Cover for a small vacuum pump and its driver board, lifted off for service with the hose still fitted. Datum: middle of the open rim, z up, x across, y to the rear.

It stands in a pocket of 53 × 73 mm, 6 mm deep, and may be up to 45 mm high. The base inside is 47.7 × 67.7 mm. Its four posts end at z 24 on a 37 × 57 pattern, and ST2.2 tapping screws come up through them.

A soft 5 mm hose leaves through the left wall at y 10, z 14, and should be nipped there. The base has a tongue, 6.3 mm wide at the top, that fills the wall below the hose. A four-pole plug, 9.8 mm wide, enters through the rear wall at x −8, z 28.5, and is pulled out by fingernails. The pump's top is at z 30; an 8 mm foam pad on it should be squeezed to about 5 mm. The pump's exhaust must escape. Annual need: 2,000.

The pad sets the height: a ceiling at z 35 squeezes it to 5 mm, and a 2 mm wall makes the cover 37 mm high. At the rim it is 52 × 72 mm, which leaves 0.5 mm a side in the pocket.

A plain hole for the hose would trap the cover. The left wall has a slot instead, open at the rim and 6.6 mm wide at the hose's height. Its sides spread toward the rim, so the cover drops over hose and tongue. The slot ends in a half-round 4.6 mm across, which nips the 5 mm hose against the tongue.

The rear window is 14 × 8 mm, about 2 mm wider than the plug on each side for fingernails. It also lets the exhaust out.

Moulded ABS suits a thin box with bosses. The walls have 1° of draft, and a side core forms the window. Four bosses hang from the ceiling to z 24, cored for the thread-forming screws, so no screw shows on top.

The part in build123d (millimetres):

```python
"""Pump cover."""

import math
from build123d import *

INSIDE_R = 0.8
PILOT = 1.7
BOSS_D = 4.5
BOX_W, BOX_L, BOX_H, BOX_R, BOX_WALL, BOX_DRAFT, BOX_EDGE = 52, 72, 37, 7, 2, 1, 1.5
BOX_SCREW_GRID = (37, 57)
BOX_POST_Z = 24
AIR_Z = 14
TEE_AT = (-8, 10)
HOSE_D = 5
HOSE_PORT_D = HOSE_D - 0.4
HOSE_SLOT_W = 6.6
DRIVER_Z = 24.5
DRIVER_T = 1.6
LEAD_SOCKET_AT = (-8, 27)
WINDOW = (14, 8)
PH_H = 4.8


def lean(height, draft):
    return abs(height) * math.tan(math.radians(draft))


def grid(pitch, middle=(0, 0)):
    """The four corners of a rectangular pattern."""
    return [(middle[0] + i * pitch[0] / 2, middle[1] + j * pitch[1] / 2) for i in (-1, 1) for j in (-1, 1)]


def mirrored(side):
    """An outline from its right half."""
    return side + [(-x, y) for x, y in reversed(side)]


def lofted(*levels):
    """A block through rectangles (z, x, y, length, width, corner radius)."""
    with BuildPart() as block:
        for z, x, y, length, width, radius in levels:
            with BuildSketch(Plane.XY.offset(z)):
                with Locations((x, y)):
                    RectangleRounded(length, width, radius) if radius else Rectangle(length, width)
        loft(ruled=True)
    return block.part


def drafted(length, width, radius, start, end, draft, at=(0, 0)):
    """A block that has its size at the height start and narrows toward end."""
    less = 2 * lean(end - start, draft)
    return lofted((start, *at, length, width, radius), (end, *at, length - less, width - less, radius))


def blended(block, end, radius):
    """The block with the edges round its lowest (0) or highest (-1) face rounded."""
    with BuildPart() as rounded:
        add(block)
        fillet(rounded.edges().group_by(Axis.Z)[end], radius)
    return rounded.part


def turned(*profile):
    """A body of revolution about z from (radius, z) points."""
    with BuildPart() as body:
        with BuildSketch(Plane.XZ):
            Polygon(*profile, align=None)
        revolve(axis=Axis.Z)
    return body.part


def peg(d, start, end, draft=0.5):
    """A round boss or core that has its size at the height start and narrows toward end."""
    return turned((0, start), (d / 2, start), (d / 2 - lean(end - start, draft), end), (0, end))


def pilot_hole(start, end):
    """A cored hole for a thread-forming screw, which has its size halfway down."""
    return peg(PILOT + lean(end - start, 0.5), start, end)


def prism(plane, outline, width):
    """An outline drawn out equally to both sides of its plane."""
    with BuildPart() as body:
        with BuildSketch(plane):
            Polygon(*outline, align=None)
        extrude(amount=width / 2, both=True)
    return body.part


DRIVER_TOP = DRIVER_Z + DRIVER_T
HOSE_PORT = Pos(-BOX_W / 2, TEE_AT[1], AIR_Z) * Rot(0, 90, 0)
PLUG_WINDOW = Pos(LEAD_SOCKET_AT[0], BOX_L / 2, DRIVER_TOP + PH_H / 2) * Rot(90, 0, 0)


def box_room():
    return blended(drafted(BOX_W - 2 * BOX_WALL, BOX_L - 2 * BOX_WALL, BOX_R - BOX_WALL, 0, BOX_H - BOX_WALL, BOX_DRAFT), -1, INSIDE_R)


def hose_slot(play=0):
    """The cover's slot, from its rim up to the hose's axis; with play, the base's tongue that fills it."""
    half = HOSE_SLOT_W / 2 - play
    return Pos(-BOX_W / 2, TEE_AT[1]) * prism(Plane.YZ, mirrored([(half + lean(AIR_Z, 2), 0), (half, AIR_Z - play)]), 2 * BOX_WALL + 1)


def hose_port():
    """The hole between cover and tongue, which nips the hose."""
    return HOSE_PORT * peg(HOSE_PORT_D, -1, BOX_WALL + 1, 0)


ceiling = BOX_H - BOX_WALL
with BuildPart() as cover:
    add(drafted(BOX_W, BOX_L, BOX_R, 0, BOX_H, BOX_DRAFT))
    fillet(cover.edges().group_by(Axis.Z)[-1], BOX_EDGE)
    add(box_room(), mode=Mode.SUBTRACT)
    with Locations(*grid(BOX_SCREW_GRID)):
        add(peg(BOSS_D + 0.1, ceiling, BOX_POST_Z))
        add(pilot_hole(BOX_POST_Z, ceiling - 1), mode=Mode.SUBTRACT)
    add(hose_slot(), mode=Mode.SUBTRACT)  # the cover goes on and off over the fitted hose
    add(hose_port(), mode=Mode.SUBTRACT)
    add(PLUG_WINDOW * drafted(*WINDOW, 0.8, -1, BOX_WALL + 1, 2), mode=Mode.SUBTRACT)  # room for fingernails; also lets the pump's air out

result = cover.part
```
